Design the body of a spring balancer that helps a robot's lower arm. A rod compresses two nested springs against a plate at the front; the body swings on two pins. Distances run along the rod from the swing axis.

- Outer spring: ⌀380. Its seat, also ⌀380, goes back to 565 behind the axis; a nut and stud at the centre go back to 600.
- Front plate: joint face 215 in front, centred by a ⌀394 spigot, sixteen M12 screws on a 428 circle.
- Swing bearings: outer rings ⌀68 × 25, with their inner rings' outer ends 240 to either side of the rod.
- Pull: 59 to 101 kN, from the plate to the bearings.
- Fitters must be able to push the seat forward from behind, against 60 kN, and hold it there.
- Forty a year, painted surroundings, dust and splashes.

The pull enters at the front plate and leaves at the two bearings, so the load path is a tube with cross bosses. I cast it in ductile iron in one piece, which needs no welds at the bosses.

The bore is ⌀390, left as cast, 5 mm clear of the spring on each side. The wall is 37 mm thick: the screws on the 428 circle need that metal. Pull stress in it is only 101,000 / 49,600 = 2 MPa.

A ⌀140 boss runs out to each side. Its face is milled at 240 and its bore presses on the bearing ring, with a ledge behind it.

The closed rear end is 30 mm thick. Its middle bulges outward by 16 mm, which leaves 8 mm behind the stud. Two M24 threads, 180 mm apart, go through this floor: long screws there push the seat with 30 kN each, and plugs close them afterwards.

The body carries a cast-in warning at the front joint. The plate's screws hold 25 mm of thread, and the seat can fall back by the 8 mm behind the stud. At the springs' 0.216 kN/mm, 59 - 0.216 × (25 + 8) = 52 kN still push when the last thread lets go, and the plate flies off. A plain wall would tell the fitter nothing of this. So raised letters, 20 mm high and with flat tops 3 to 4.6 mm proud of the round, stand on top of the wall just behind the joint, in two lines along the rod: "SPRINGS UNDER LOAD" and "OPEN ONLY IN A PRESS".

The model, in build123d:

```python
"""Balancer can."""

import functools
import math
from typing import NamedTuple
from build123d import *

TOP = Location()
RIGHT, LEFT = Location(Plane.XZ), Location(Plane((0, 0, 0), (-1, 0, 0), (0, 1, 0)))
FRONT, BACK = Location(Plane.YZ), Location(Plane((0, 0, 0), (0, -1, 0), (-1, 0, 0)))
CUT = Mode.SUBTRACT
THREADS = {4: (0.7, 4.5, 7, 8, 3), 6: (1, 6.6, 10, 11, 5), 8: (1.25, 9, 13, 15, 6), 10: (1.5, 11, 16, 18, 8), 12: (1.75, 13.5, 18, 20, 10),
           16: (2, 17.5, 24, 26, 14), 20: (2.5, 22, 30, 33, 17), 24: (3, 26, 36, 40, 19), 30: (2, 31, 45, 48, 22)}
STOCK = 4  # on the faces of castings that are machined
LEAD_IN = 1
PRESS = 0.01


def up(z):
    return Pos(0, 0, z)


def spin(angle):
    return Rot(0, 0, angle)


def polar(radius, angle):
    return radius * math.cos(math.radians(angle)), radius * math.sin(math.radians(angle))


def ring(radius, count, start=0, gap=(0, 0)):
    """Evenly spaced points on a circle, without those whose angle lies in the gap."""
    angles = [start + 360 * k / count for k in range(count)]
    return [polar(radius, a) for a in angles if not 0 < (a - gap[0]) % 360 < gap[1] - gap[0]]


class Drilled(NamedTuple):
    """A hole that runs down from its frame. With thread: tapped so deep. With sunk: a counterbore rises so far above."""
    at: Location
    d: float
    depth: float
    thread: float = 0
    sunk: float = 0
    bore: float = 0
    flat: bool = False
    reamed: bool = False


def tapped(at, spots, m, thread):
    return [Drilled(at * Pos(*s), m, thread + 3 * THREADS[m][0], thread) for s in spots]


class Bolts(NamedTuple):
    """A set of screws. The frame lies under their heads; grip is what they pass before the thread."""
    at: Location
    spots: list
    m: int
    grip: float
    length: float
    sunk: float = 0

    def on(self, frame):
        return self._replace(at=frame * self.at)

    def clear(self):
        _, d, _, bore, _ = THREADS[self.m]
        return [Drilled(self.at * Pos(*s), d, self.grip + 1, sunk=self.sunk, bore=bore) for s in self.spots]

    def threads(self):
        return tapped(self.at * up(-self.grip), self.spots, self.m, self.length - self.grip + 2 * THREADS[self.m][0])

    def places(self):
        return [self.at * Pos(*s) for s in self.spots]


class Seat(NamedTuple):
    """A ring that is machined away, from top down to floor. fit: its outer wall is a "bore", or its inner one a "boss"."""
    at: Location
    inner: float
    outer: float
    floor: float
    top: float
    fit: str = ""
    lead_in: bool = True


def faced(at, inner, outer, level):
    return Seat(at, inner, outer, level, level + STOCK)


class Flat(NamedTuple):
    """A rectangle from which the stock is milled, down to level."""
    at: Location
    x: tuple
    y: tuple
    level: float


class Groove(NamedTuple):
    """A groove for a sealing cord, round overlapping circles (radius, x, y). The frame lies on the face."""
    at: Location
    lobes: list
    width: float
    floor: float
    top: float = 0


class ClipGroove(NamedTuple):
    """A groove for a circlip, from the radius of a bore's or journal's wall to that of its root."""
    at: Location
    wall: float
    root: float
    floor: float
    top: float


BEARINGS = {"32032": (160, 240, 51), "32018": (90, 140, 32), "NU2032": (160, 240, 48), "GE45": (45, 68, 32), "GE50": (50, 75, 35), "6010": (50, 80, 16), "6012": (60, 95, 18),
            "6022": (110, 170, 28), "3215": (75, 130, 41.3), "3218": (90, 160, 52.4), "3220": (100, 180, 60.3)}
SPHERE_INSET = 3.5


def housing(bearing):
    """The radius of the bore that its outer ring is pressed into."""
    return BEARINGS[bearing][1] / 2 - PRESS


CAN_RADIUS, CAN_BORE, CAN_REAR, CAN_FRONT, CAN_BOSS, END_PLATE_T = 232, 195, -622, 215, 240, 35
JACK_PORTS = [BACK * Pos(x, 0, 16 - CAN_REAR) for x in (-90, 90)]  # M24 screws through these hold the seat while the pins go in or out
END_PLATE_BOLTS = Bolts(FRONT * up(CAN_FRONT + END_PLATE_T), ring(214, 16, 11.25), 12, END_PLATE_T, 60)
CAN_CUTS = [faced(FRONT, CAN_BORE, CAN_RADIUS + 2, CAN_FRONT), Seat(FRONT, CAN_BORE - 2, CAN_BORE + 2, CAN_FRONT - 9, CAN_FRONT, "bore"),
            *[c for s in (RIGHT, LEFT) for c in (faced(s, 30, 72, CAN_BOSS), Seat(s, 26, housing("GE45"), CAN_BOSS - BEARINGS["GE45"][2] + SPHERE_INSET, CAN_BOSS, "bore"))]]
CAN_HOLES = END_PLATE_BOLTS.threads() + [h for at in JACK_PORTS for h in tapped(at, [(0, 0)], 24, 36)]
# Cast on top, behind the front joint: the plate's screws let go while the springs still push with 52 kN
WARNING = {"SPRINGS UNDER LOAD": 16, "OPEN ONLY IN A PRESS": -16}  # each line's y
WARNING_X, LETTER_FONT, LETTER_RISE = 20, 28, 3  # this size of font gives capitals 20 high


def outline(points, bevel=False):
    """A closed wire through the points; a third number rounds that corner, or bevels it."""
    corners, edges = [], []
    for before, here, after in zip(points[-1:] + points[:-1], points, points[1:] + points[:1]):
        p = Vector(*here[:2])
        if len(here) == 2:
            corners.append([p])
            continue
        a, b = Vector(*before[:2]) - p, Vector(*after[:2]) - p
        half = math.radians(a.get_angle(b)) / 2
        run = min(here[2] / math.tan(half), *(v.length * (0.99 if len(q) == 2 else 0.495) for v, q in ((a, before), (b, after))))
        a, b, radius = a.normalized(), b.normalized(), run * math.tan(half)
        corners.append([p + a * run, p + (a + b).normalized() * (radius / math.sin(half) - radius), p + b * run])
    for corner, following in zip(corners, corners[1:] + corners[:1]):
        edges += [Edge.make_line(corner[0], corner[2]) if bevel else Edge.make_three_point_arc(*corner)] if len(corner) == 3 else []
        edges.append(Edge.make_line(corner[-1], following[0]))
    return Wire(edges)


def box(xs, ys, corner=0):
    return [(xs[i], ys[j], corner)[:3 if corner else 2] for i, j in ((0, 0), (1, 0), (1, 1), (0, 1))]


def sketch(shape):
    """A face from a radius, or from the corners of an outline."""
    return Face(outline(shape) if isinstance(shape, list) else Wire.make_circle(shape))


def slab(shape, at, z0, z1, mode=Mode.ADD, edge=0):
    """Extrudes a sketch along the frame's z; edge rounds the rims of its two ends."""
    if edge:
        with BuildPart(mode=Mode.PRIVATE) as piece:
            extrude(up(z0) * sketch(shape), z1 - z0, dir=(0, 0, 1))
            fillet(piece.edges().filter_by(Plane.XY), edge)
        add(at * piece.part, mode=mode)
    else:
        extrude(at * up(z0) * sketch(shape), z1 - z0, dir=at.z_axis.direction, mode=mode)


def turn(profile, at=TOP, mode=Mode.ADD):
    """Revolves a profile (radius, z) about the frame's z."""
    revolve(at * RIGHT * sketch(profile), at.z_axis, mode=mode)


def block(shape, at, z0, z1):
    return at * up(z0) * Solid.extrude(sketch(shape), (0, 0, z1 - z0))


def round_body(profile):
    return Solid.revolve(RIGHT * sketch(profile), 360, Axis.Z)


def tube(inner, outer, z0, z1):
    return [(inner, z0), (outer, z0), (outer, z1), (inner, z1)]


def lobed(lobes, grow=0):
    """The outline round overlapping circles, with rounded necks."""
    face = Face(Wire.make_circle(lobes[0][0] + grow, Plane((*lobes[0][1:], 0)))).fuse(*(Pos(x, y) * spin(180) * sketch(r + grow) for r, x, y in lobes[1:])).clean().face()
    necks = [v for v in face.vertices() if all(abs(math.hypot(v.X - x, v.Y - y) - r - grow) < 0.01 for r, x, y in lobes)]
    return face.fillet_2d(15 - grow, necks)


@functools.cache
def hole_body(d, depth, thread, sunk, bore, flat, reamed):
    r, full = (d - THREADS[d][0] if thread else d - 0.5 * reamed) / 2, depth if reamed else thread
    mouth = [(0, sunk + 1), (bore / 2, sunk + 1), (bore / 2, 0), (r, 0)] if sunk else [(0, 0.5), (d / 2, 0.5)]
    wall = [(d / 2, -full), (r, -full)] if full else []
    return round_body([*dict.fromkeys([*mouth, *wall, (r, -depth)]), (0, -depth - (0 if flat else 0.6 * r))])


def drill(holes):
    add([h.at * hole_body(*h[1:]) for h in holes], mode=CUT)


def cut_body(cut):
    if isinstance(cut, Flat):
        return block(box(cut.x, cut.y), cut.at, cut.level, cut.level + STOCK + 0.5)
    if isinstance(cut, ClipGroove):
        return cut.at * round_body(tube(*sorted((cut.root, 2 * cut.wall - cut.root)), cut.floor, cut.top))
    if isinstance(cut, Groove):
        return cut.at * up(cut.floor) * Solid.extrude((lobed(cut.lobes, cut.width / 2) - lobed(cut.lobes, -cut.width / 2)).face(), (0, 0, 0.5 - cut.floor))
    inner, outer, floor, top = cut[1:5]
    profile = {"bore": [(inner, floor), (outer, floor), (outer, top - LEAD_IN), (outer + LEAD_IN + 0.5, top + 0.5), (inner, top + 0.5)],
               "boss": [(inner, floor), (outer, floor), (outer, top + 0.5), (inner - LEAD_IN - 0.5, top + 0.5), (inner, top - LEAD_IN)],
               "": tube(inner, outer, floor, top + 0.5)}[cut.fit if cut.lead_in else ""]
    return cut.at * round_body(profile)


@functools.cache
def can_casting():
    with BuildPart() as part:
        turn([(0, CAN_REAR - 16), (150, CAN_REAR - 16, 6), (152, CAN_REAR), (CAN_RADIUS, CAN_REAR, 40), (CAN_RADIUS, CAN_FRONT + STOCK), (0, CAN_FRONT + STOCK)], FRONT)
        slab(70, RIGHT, -CAN_BOSS - STOCK, CAN_BOSS + STOCK)
        turn([(0, CAN_REAR + 14), (125, CAN_REAR + 14), (135, CAN_REAR + 30), (CAN_BORE, CAN_REAR + 30, 15), (CAN_BORE, 300), (0, 300)], FRONT, CUT)
        slab(30, RIGHT, -300, 300, CUT)
        with BuildSketch(Plane.XY.offset(CAN_RADIUS - 5)):  # the letters are rooted in the round wall
            for line, y in WARNING.items():
                with Locations((WARNING_X, y)):
                    Text(line, LETTER_FONT, font_style=FontStyle.BOLD)
        extrude(amount=5 + LETTER_RISE)
    return part.part


blank = can_casting()
cuts = CAN_CUTS
holes = CAN_HOLES

with BuildPart() as part:
    add(blank)
    for cut in cuts:
        add(cut_body(cut), mode=CUT)
    if holes:
        drill(holes)

result = part.part
```
